In the back of a laboratory furnace's steel column, an opening 92 mm wide and 336 mm high gives access to mounting bolts, cable ties, thermocouples and 110 V heater terminals, and a cover must keep hands away from them in use. Measured from the middle of the opening, the column has M4 threads 35 mm to either side, 178 mm above and below, and its back is flat over a width of 110 mm. The cover carries no load, stands in dry indoor air and comes off only for service, with a tool; 150 are needed a year.

This cover only has to bridge a hole and need a tool to remove, so it is a flat plate of 1.5 mm DC01 sheet, laser-cut and powder coated. It needs no folded rim, because the column backs it all round. At 150 a year a laser program is enough, and there is no tool to pay for.

The plate is 108 mm wide. That laps the opening by 8 mm on each side and stays 1 mm inside the column's flat; a plate wider than 110 mm would overhang the column's rounded bends and leave a gap at its edge. Above and below, the lap is 20 mm, because the four screws sit there, 10 mm beyond the opening and 10 mm from the plate's end. Their 4.5 mm holes give M4 screws 0.5 mm of play for errors in the column's threads. At 108 x 376 x 1.5 mm the plate weighs about 0.5 kg, so one hand can hold it while the other turns the screws.

The cover's coat parts it from the earthed column, and a heater wire that comes loose behind it could put 110 V on it. So a toothed lock washer M4 goes under the head of each of the four screws: it bites through the coat and joins the plate through the screw to the column's thread, which is kept free of paint. The washer is 0.5 mm thick, so an M4 x 8 screw still reaches 6 mm past the plate. The washers must go back with the screws after each service, because without them the cover is not earthed.

The model, in build123d:

```python
"""Upper hatch."""

from build123d import *

SHEET = 1.5  # painted steel
CLEAR = {3: 3.4, 4: 4.5, 5: 5.5, 6: 6.6}
HATCH_W = 108
HATCH_LAP = 20
HATCH_R = 6
HATCH_PITCH = 70
ZONE_Z = 687
HALF_H = 336
UPPER_HATCH = (ZONE_Z, HALF_H)


def apart(pitch):
    return -pitch / 2, pitch / 2


def dots(plane, places, d):
    with BuildSketch(plane) as s:
        with Locations(*places):
            Circle(d / 2)
    return s.sketch


def pads(plane, places, w, h, r=0):
    with BuildSketch(plane) as s:
        with Locations(*places):
            RectangleRounded(w, h, r) if r else Rectangle(w, h)
    return s.sketch


def grow(sketch, amount, way=(0, 0, 1)):
    extrude(sketch, amount, dir=way)


def pierce(sketch, reach=4):
    extrude(sketch, reach, both=True, mode=Mode.SUBTRACT)


def hatch_screws(middle, high):
    return [(x, middle + z) for z in apart(high + HATCH_LAP) for x in apart(HATCH_PITCH)]


high = UPPER_HATCH[1]

with BuildPart() as p:
    grow(pads(Plane.XY, [(0, 0)], HATCH_W, high + 2 * HATCH_LAP, HATCH_R), SHEET)
    # A toothed lock washer under each screw's head bites through the paint to earth the plate
    pierce(dots(Plane.XY, hatch_screws(0, high), CLEAR[4]))

result = p.part
```
